A joint cover bolts to the end of a busway section through this bracket, with two M10 bolts 86 mm apart. From the section's axis and mid-length, the bolting face is 105 mm out and the bolts are at 232 mm. The bracket is spot-welded on to a steel ledge, its top at 204 mm, flat from 46.5 to 63.5 mm off the axis and 96 mm wide. Its inner edge should also meet, and be fillet-welded to, an upright steel plate, whose face is 45.5 mm off the axis. The section may be lifted by one bracket, with 190 N along its length. Each bracket also carries 6 kA of earth fault current for one second, at no more than 52 A/mm². We use 6,000 a year.

An L of galvanised sheet joins the two levels: a shelf on the ledge, running from the upright plate at 45.5 mm out to 105 mm, and a plate turned up from it for the joint cover. It is laser cut and needs a single bend.

Lifting decides the thickness. From the middle of the ledge's flat to the middle of the turned-up sheet is 48.75 mm, so 190 N gives 9,260 N·mm. The 96 mm shelf in 2.5 mm sheet has 100 mm³, which makes 93 MPa. In 2 mm it would be 145 MPa, too close to yield for mild sheet. The earth current needs 115 mm², and the shelf has 240.

The plate is 152 mm wide and ends at 258 mm, which leaves 20.5 mm of metal above the 11 mm holes. Because it is wider than the shelf, a 2.5 mm slot at each side of the bend keeps the sheet from tearing there.

The model, in CadQuery:

```python
"""Ear."""

import cadquery as cq

SHEET = 2  # the ledge's thickness
BEND_R = 2  # inside
SHELL_L = 400
SHELF_Z = SHELL_L / 2 + BEND_R + SHEET  # top of the ledge
GUARD_T = 3
GUARD_GAP = 85
GUARD_X = GUARD_GAP / 2 + GUARD_T  # face of the upright plate that the shelf meets
EAR_T, EAR_X, EAR_W, EAR_TOP, EAR_R, SHELF_W = 2.5, 105, 152, 258, 1, 96
EAR_HOLE, EAR_HOLE_PITCH, EAR_HOLE_Z = 11, 86, 232
RELIEF_Z = SHELF_Z + 1.5 * EAR_T + BEND_R  # a slot frees the ear's bend at each side of its shelf


def bent_shelf():
    """The shelf, its bend and the strip of the upright above it."""
    outer_r = BEND_R + EAR_T
    return (
        cq.Workplane("XZ")
        .moveTo(GUARD_X, SHELF_Z)
        .lineTo(EAR_X - outer_r, SHELF_Z)
        .tangentArcPoint((EAR_X, SHELF_Z + outer_r), relative=False)
        .lineTo(EAR_X, EAR_TOP)
        .lineTo(EAR_X - EAR_T, EAR_TOP)
        .lineTo(EAR_X - EAR_T, SHELF_Z + outer_r)
        .tangentArcPoint((EAR_X - outer_r, SHELF_Z + EAR_T), relative=False)
        .lineTo(GUARD_X, SHELF_Z + EAR_T)
        .close()
        .extrude(SHELF_W / 2, both=True)
    )


def ear_plate():
    """The ear's upright plate, from the level of its shelf, with the room for the bend and its two reliefs."""
    plate = (
        cq.Workplane("YZ", origin=(EAR_X, 0, (SHELF_Z + EAR_TOP) / 2))
        .rect(EAR_W, EAR_TOP - SHELF_Z)
        .extrude(-EAR_T)
        .edges("|X")
        .fillet(EAR_R)
    )
    base = cq.Workplane("YZ", origin=(EAR_X, 0, SHELF_Z))
    bend_room = base.rect(SHELF_W, 2 * (EAR_T + BEND_R)).extrude(-EAR_T)
    reliefs = (
        base.rarray(SHELF_W + EAR_T, 1, 2, 1)
        .slot2D(2 * (RELIEF_Z - SHELF_Z), EAR_T, 90)
        .extrude(-EAR_T)
    )
    return plate.cut(bend_room).cut(reliefs)


holes = (
    cq.Workplane("YZ", origin=(EAR_X, 0, EAR_HOLE_Z))
    .rarray(EAR_HOLE_PITCH, 1, 2, 1)
    .circle(EAR_HOLE / 2)
    .extrude(-EAR_T)
)

result = bent_shelf().union(ear_plate()).cut(holes)
```
